This is the outer half of a toy robot's left thigh, closed by an inner half at a seam that leans 3.3° and lies 26.5 mm from the robot's middle at the hip and 29.4 mm at the knee. Measured from the hip axis, it turns on a 5 mm axle whose end, 33.6 mm from the middle, carries a 7.5 mm washer head, and on a 3 mm knee pin 51 mm lower, between shin ears 8.2 mm either side of the seam; 2.3 mm screws arrive from the inner half 5.5 mm forward, 21 down and 6 forward, 36 down; a trim panel's 2.5 mm pegs enter 2 mm back, 11 and 33 down; and a loose link, 5.5 wide, runs down 12 mm behind, its outer face 24.2 mm from the middle, beside two motor leads. Expect 50 N sideways at the ankle, 111 mm below the hip, and 200,000 pieces a year.

The side load makes 5.5 N m at the hip, so the shape follows the path from knee to axle. The piece is injection moulded ABS with 1.5 mm walls.

At the hip, a 10.3 mm tube surrounds the 5.15 mm bore. A recess from outside ends 33.4 mm from the middle, which leaves the washer head 0.2 mm free. At the knee, a rounded tongue reaches 8 mm from the seam and fits between the shin's ears. A rib carries the tongue's back wall on up the thigh. It is 0.9 mm thick at its free edge and 1.1 mm at the wall, and the trim panel hides any sink mark behind it.

The rib ends at a forked one, which reaches across the seam and holds the link loosely while the leg is still open. This forked rib is 0.6 mm thick at its free edge and, with a draft of 0.5° a side, 0.9 mm at the wall, which is 60% of the wall's own thickness. Its rear 5 mm lie beyond the trim panel, where a rib that grew from 1.2 to 1.6 mm would be thicker than the wall itself and leave a sink mark in sight. Its slot in the mould is 16 mm deep and needs a vent at the bottom. Two 5 mm posts take the screws and two tubes take the panel's pegs. Notches at the seam let the leads be laid in.

Stress at 50 N is estimated at about 40 MPa, against a yield near 42. That is acceptable for a moment only, and must be tested.

The part in CadQuery (millimetres):

```python
"""Left thigh outer.

x runs from the robot's middle to its left, y to its back and z up from the floor, with the leg hanging straight; the hip axis is at y = -3, z = 137.
The piece is an outside less a room: what is cut from the room stays as plastic.
"""

from math import hypot, radians, sin, tan
import cadquery as cq

WALL, PLAY = 1.5, 0.2
DRAFT, RIB_DRAFT, ROUND_DRAFT, PIN_DRAFT = 1, 0.7, 1.2, 0.6  # of walls, ribs, round bosses and pins
SHUT_DRAFT = 3  # of a deep opening's edges, along which cavity and core shut on each other
CORNER_R, ROOT_R = 0.7, 0.5  # inside corners between walls, and the roots of ribs and bosses
PILOT_D = 1.9
POST_D, SPIGOT = 5, 1.2
PEG_D = 2.6
FAR = 300
FOOT_X, SPLAY = 34.4, 3.3
HIP, KNEE = (-3, 137), (-3, 86)
LINK_TOP = (9, 133)
LINK_X = 21
LINK_T = 3.2
LINK_W = 5.5
LINK_CRADLE_Z = 122
LINK_CRADLE_T, LINK_CRADLE_DRAFT = 0.6, 0.5  # at its free edge; it reaches 0.9 at the wall, so that no sink mark shows behind the panel
PIVOT_D = 3
PIVOT_BOSS = 6
HIP_AXLE_D = 5
HIP_AXLE_END = 33.6
HIP_SCREW_HEAD = 7.5
THIGH_ROWS = [  # z, outer and inner half width, front, back
    (82, 14.1, 16.3, -18, 14), (98, 14.6, 16, -19.5, 16), (114, 13.8, 15.4, -19.5, 18), (130, 11.7, 15, -18.3, 18),
    (140, 10, 15, -16.5, 16), (145, 7.8, 15, -12.5, 9), (147.5, 5, 15, -8, 2)]
THIGH_TOP, THIGH_GUARD, THIGH_CHAMFER = 146.5, 84.5, 3.2
KNEE_R = 8
KNEE_TONGUE = 8
THIGH_SCREWS = [(-8.5, 116), (-9, 101)]
KNEE_RIB, KNEE_RIB_X = 0.9, 33  # the motor's leads run between the two ribs' edges
KNEE_RIB_FOOT, KNEE_RIB_HEAD = (3.8, 95.5), (3.8, LINK_CRADLE_Z)
LEAD_NOTCH = 3.5  # the motor's leads are laid into notches in the seams of thigh and torso, so wide each way
PANEL_PEGS = [(-1, 104), (-1, 126)]


def sign(v):
    return 1 if v > 0 else -1


def rect(a0, b0, a1, b1, r=0):
    return [(a0, b0, r), (a1, b0, r), (a1, b1, r), (a0, b1, r)]


def normals(points):
    """The inward normal of each edge of an outline."""
    edges = list(zip(points, points[1:] + points[:1]))
    turn = sign(sum(p[0] * q[1] - q[0] * p[1] for p, q in edges))
    return [(turn * (p[1] - q[1]) / (n := hypot(q[0] - p[0], q[1] - p[1])), turn * (q[0] - p[0]) / n) for p, q in edges]


def inset(points, by):
    """An outline of corners (a, b, radius) with its edges moved inward: all alike, or each by its own amount."""
    by, ns, out = by if isinstance(by, list) else [by] * len(points), normals(points), []
    for k, p in enumerate(points):
        (a0, b0), (a1, b1), d0, d1 = ns[k - 1], ns[k], by[k - 1], by[k]
        cross, q = a0 * b1 - a1 * b0, points[(k + 1) % len(points)]
        if abs(cross) < 0.25:
            d0 = d1 = (d0 + d1) / 2
            da, db = (d0 * (a0 + a1) / (1 + a0 * a1 + b0 * b1), d0 * (b0 + b1) / (1 + a0 * a1 + b0 * b1))
        else:
            da, db = (d0 * b1 - d1 * b0) / cross, (a0 * d1 - a1 * d0) / cross
        convex = sign((q[0] - p[0]) * a0 + (q[1] - p[1]) * b0)
        r = p[2] if len(p) > 2 else 0
        out.append((p[0] + da, p[1] + db, r and max(r - convex * min(d0, d1), 0.3)))
    return out


def outline(plane, points, h):
    """The closed wire through corners (a, b, radius), at h above the plane."""
    at, corners = [cq.Vector(p[0], p[1]) for p in points], []
    radii = [p[2] if len(p) > 2 else 0 for p in points]
    for k, p in enumerate(at):
        following = (k + 1) % len(at)
        back, on = at[k - 1] - p, at[following] - p
        if not radii[k]:
            corners.append((p, None, p))
            continue
        half = back.getAngle(on) / 2
        reach = min(radii[k] / tan(half), back.Length * (0.49 if radii[k - 1] else 0.95), on.Length * (0.49 if radii[following] else 0.95))
        middle = (back.normalized() + on.normalized()).normalized() * (reach * tan(half) * (1 / sin(half) - 1))
        corners.append((p + back.normalized() * reach, p + middle, p + on.normalized() * reach))
    wire = cq.Workplane(plane).workplane(offset=h).moveTo(corners[0][0].x, corners[0][0].y)
    for (_, middle, end), (start, _, _) in zip(corners, corners[1:] + corners[:1]):
        if middle is not None:
            wire = wire.threePointArc(middle, end)
        wire = wire.lineTo(start.x, start.y)
    return wire.close().val()


def prism(points, base, tip, wall=0, past=0, draft=DRAFT):
    """An outline drawn along x from base to tip, narrowing by the draft. It runs on past its base; wall gives the room inside it."""
    slope = tan(radians(draft))
    wires = [outline("YZ", inset(points, wall + slope * (h - base)), h) for h in (base - past, tip - wall)]
    return cq.Workplane(obj=cq.Solid.makeLoft(wires, True))


def turned(at, profile):
    """A profile of (radius, x) turned about an axis along x."""
    plane = cq.Plane(origin=(0, *at), xDir=(0, 0.8, 0.6), normal=(0, 0.6, -0.8))
    return cq.Workplane(plane).polyline(profile).close().revolve(360, (0, 0, 0), (0, 1, 0))


def rod(at, d, base, tip, draft=0):
    """A round rod, d across at its base; a draft narrows it toward its tip, a negative one widens it."""
    return turned(at, [(0, base), (d / 2, base), (d / 2 - abs(tip - base) * tan(radians(draft)), tip), (0, tip)])


def between(rows, t):
    """The row at t (0 to 1) on smooth curves that pass through the rows and never overshoot them."""
    steps = [hypot(b[0] - a[0], max(abs(v - u) for u, v in zip(a[1:], b[1:]))) for a, b in zip(rows, rows[1:])]
    rates = [[(v - u) / h for u, v in zip(a, b)] for a, b, h in zip(rows, rows[1:], steps)]
    slopes = [rates[0], *([2 * p * q / (p + q) if p * q > 0 else 0 for p, q in zip(a, b)] for a, b in zip(rates, rates[1:])), rates[-1]]
    s, k = t * sum(steps), 0
    while k < len(steps) - 1 and s > steps[k]:
        s, k = s - steps[k], k + 1
    t, h = s / steps[k], steps[k]
    return [(1 + 2 * t) * (1 - t) ** 2 * a + t * (1 - t) ** 2 * h * p + t * t * (3 - 2 * t) * b + t * t * (t - 1) * h * q
            for a, b, p, q in zip(rows[k], rows[k + 1], slopes[k], slopes[k + 1])]


def station(rows, h):
    """The t at which the rows pass h."""
    low, high = 0, 1
    for _ in range(30):
        t = (low + high) / 2
        low, high = (t, high) if between(rows, t)[0] < h else (low, t)
    return t


def row_at(rows, h):
    return between(rows, station(rows, h))


def sculpt(rows, section, wall=0, count=12):
    """A smooth loft through the outlines that section makes of the rows; wall gives the room inside it."""
    wires = []
    first, last = (station(rows, rows[0][0] + wall), station(rows, rows[-1][0] - wall)) if wall > 0 else (0, 1)
    for k in range(count):
        t = first + (last - first) * k / (count - 1)
        row, below, above = (between(rows, t + step) for step in (0, -0.01, 0.01))
        points, a, b = section(*row), section(*below), section(*above)
        moves = [(q[0] - p[0], q[1] - p[1]) for p, q in zip(a, b)]
        slopes = [((m[0] + n[0]) * u + (m[1] + n[1]) * v) / 2 / (above[0] - below[0]) for m, n, (u, v) in zip(moves, moves[1:] + moves[:1], normals(points))]
        wires.append(outline("XY", inset(points, [wall * min(hypot(1, s), 2.2) for s in slopes]), row[0]))
    return cq.Workplane(obj=cq.Solid.makeLoft(wires))


def half_section(points, past, middle=0):
    """A half outline that begins and ends on the seam, carried on past the seam and set on its side of the middle."""
    ends = [(-past, p[1] - (q[1] - p[1]) / q[0] * past) for p, q in ((points[0], points[1]), (points[-1], points[-2]))]
    return [(middle + p[0], *p[1:]) for p in (ends[0], *points[1:-1], ends[1])]


def post(room, at, seat, depth):
    """A screw post that ends at the seat, cored to depth."""
    core = turned(at, [(0, seat - 0.2), (PILOT_D / 2 + 0.45, seat - 0.2), (PILOT_D / 2, seat + 0.4), (PILOT_D / 2 - depth * tan(radians(PIN_DRAFT)), seat + depth), (0, seat + depth)])
    return room.cut(rod(at, POST_D, seat, seat + 40, -PIN_DRAFT)).union(core)


def bearing(room, at, d, mouth, depth, outer, draft=0):
    """A tube from the wall to its mouth, with a chamfered bore for a pin."""
    r = d / 2 + depth * tan(radians(draft))
    bore = turned(at, [(0, mouth - 0.2), (r + 0.5, mouth - 0.2), (r, mouth + 0.3), (d / 2, mouth + depth), (0, mouth + depth)])
    return room.cut(rod(at, outer, mouth, mouth + 40, -ROUND_DRAFT)).union(bore)


def blade(points, top, draft=RIB_DRAFT):
    """A rib whose free edge is at top, thickening toward the wall."""
    return prism(points, top, top + 32, draft=-draft)


def notch(points, seam, depth):
    """An opening from the seam to depth."""
    return prism(points, seam, seam + depth, past=2.5)


def deep_notch(points, seam, depth):
    """An opening that is as wide as a notch at its floor, and leans out from there for the steel to shut on."""
    flare = depth * (tan(radians(SHUT_DRAFT)) - tan(radians(DRAFT)))
    return prism(inset(points, -flare), seam, seam + depth, past=2.5, draft=SHUT_DRAFT)


def seam(z):
    """The x of the left leg's seam."""
    return FOOT_X - z * tan(radians(SPLAY))


def beyond_leg():
    """All that lies on the other side of the leg's seam."""
    return (cq.Workplane("XY").box(FAR, 2 * FAR, 2 * FAR).translate((-FAR / 2, 0, 0))
            .rotate((0, 0, 0), (0, 1, 0), -SPLAY).translate((FOOT_X, 0, 0)))


def thigh_loft(wall=0):
    def section(z, outer, inner, front, back):
        w, c = outer, THIGH_CHAMFER
        return half_section([(0, front), (w - c, front + 0.8, 2), (w, front + 0.8 + c, 2), (w, back - 4.5, 4), (w - 4, back - 0.6, 4), (0, back)], 5, seam(z))

    return sculpt(THIGH_ROWS, section, wall, 16)


def thigh_skin(wall=0):
    (y, z), gap = KNEE, KNEE_R + 0.8
    bounds = prism([(-26, THIGH_GUARD), (y - gap, THIGH_GUARD, 0.8), (y - gap, z + gap, KNEE_R), (26, z + gap), (26, THIGH_TOP), (-26, THIGH_TOP)],
                   seam(z), seam(z) + 30, wall, past=12)
    corner = seam(THIGH_GUARD) + row_at(THIGH_ROWS, THIGH_GUARD)[1] - THIGH_CHAMFER
    chamfer = inset([(corner - 2, THIGH_GUARD - 2), (corner + 5, THIGH_GUARD + 5), (corner + 5, THIGH_GUARD - 2)], -wall)
    r = KNEE_R - 0.5
    tongue = prism([(y - r, z - r, r - 0.3), (y + r, z - r, r - 0.3), (y + r, z + 14), (y - 13, z + 14), (y - 13, z - 0.5), (y - r, z - 0.5)],
                   seam(z), seam(z) + KNEE_TONGUE, wall, past=3)
    if wall:
        tongue = tongue.faces(">X").edges().fillet(CORNER_R)
    return (thigh_loft(wall).intersect(bounds)
            .cut(cq.Workplane("XZ").polyline([p[:2] for p in chamfer]).close().extrude(30))
            .union(tongue))


def leg_seat(at):
    """Where the post of a leg screw ends."""
    return seam(at[1]) - SPIGOT


def link_cradle():
    """The forked rib on which the link lies in the open thigh; its horns leave room for the link's travel."""
    floor, horn, z = LINK_X + LINK_T + PLAY, LINK_X + 1.8, LINK_CRADLE_Z
    front, back = LINK_TOP[0] - LINK_W / 2 - 1.2, LINK_TOP[0] + LINK_W / 2 + 0.8
    fork = (cq.Workplane("XY", origin=(0, 0, z))
            .polyline([(floor, front), (floor, back), (horn - 1, back + 1), (horn - 1, front - 1)]).close()
            .extrude(2, both=True))
    return blade(rect(front - 1.8, z - LINK_CRADLE_T / 2, back + 1.8, z + LINK_CRADLE_T / 2), horn, LINK_CRADLE_DRAFT).cut(fork)


def knee_rib():
    """The rib that carries the back wall of the knee's tongue on up the thigh, to the link's cradle."""
    (y0, z0), (y1, z1), half = KNEE_RIB_FOOT, KNEE_RIB_HEAD, KNEE_RIB / 2
    return blade([(y0 - half, z0), (y0 + half, z0), (y1 + half, z1), (y1 - half, z1)], KNEE_RIB_X)


def thigh_room():
    room = (beyond_leg()
            .union(thigh_skin(WALL))
            .union(notch(rect(KNEE[0] - 2, KNEE[1] - 9, KNEE[0] + 4, KNEE[1] - 4.2), seam(KNEE[1] - 7), 2))  # the motor's leads
            .union(deep_notch(rect(HIP[0] - LEAD_NOTCH, THIGH_TOP - 4, HIP[0] + LEAD_NOTCH, THIGH_TOP + 3), seam(THIGH_TOP), 2)))

    room = bearing(room, KNEE, PIVOT_D + 0.15, seam(KNEE[1]) + 0.4, 9, PIVOT_BOSS, PIN_DRAFT)
    (y, z), root = KNEE, seam(KNEE[1]) + KNEE_TONGUE - WALL
    room = room.edges(cq.selectors.BoxSelector((root - 0.5, y - 4, z - 4), (root + 0.5, y + 4, z + 4), boundingbox=True)).fillet(ROOT_R)

    room = bearing(room, HIP, HIP_AXLE_D + 0.15, seam(HIP[1]) + 0.1, 8, HIP_SCREW_HEAD + 2.8, PIN_DRAFT)
    for at in THIGH_SCREWS:
        room = post(room, at, leg_seat(at), row_at(THIGH_ROWS, at[1])[1] - 0.5)
    for at in PANEL_PEGS:
        room = bearing(room, at, PEG_D, seam(at[1]) + row_at(THIGH_ROWS, at[1])[1] - 3, 4, POST_D)
    return room.cut(link_cradle()).cut(knee_rib())


outside = thigh_skin().cut(rod(HIP, HIP_SCREW_HEAD + 0.4, HIP_AXLE_END - PLAY, 45, -ROUND_DRAFT))
result = outside.cut(thigh_room())
```
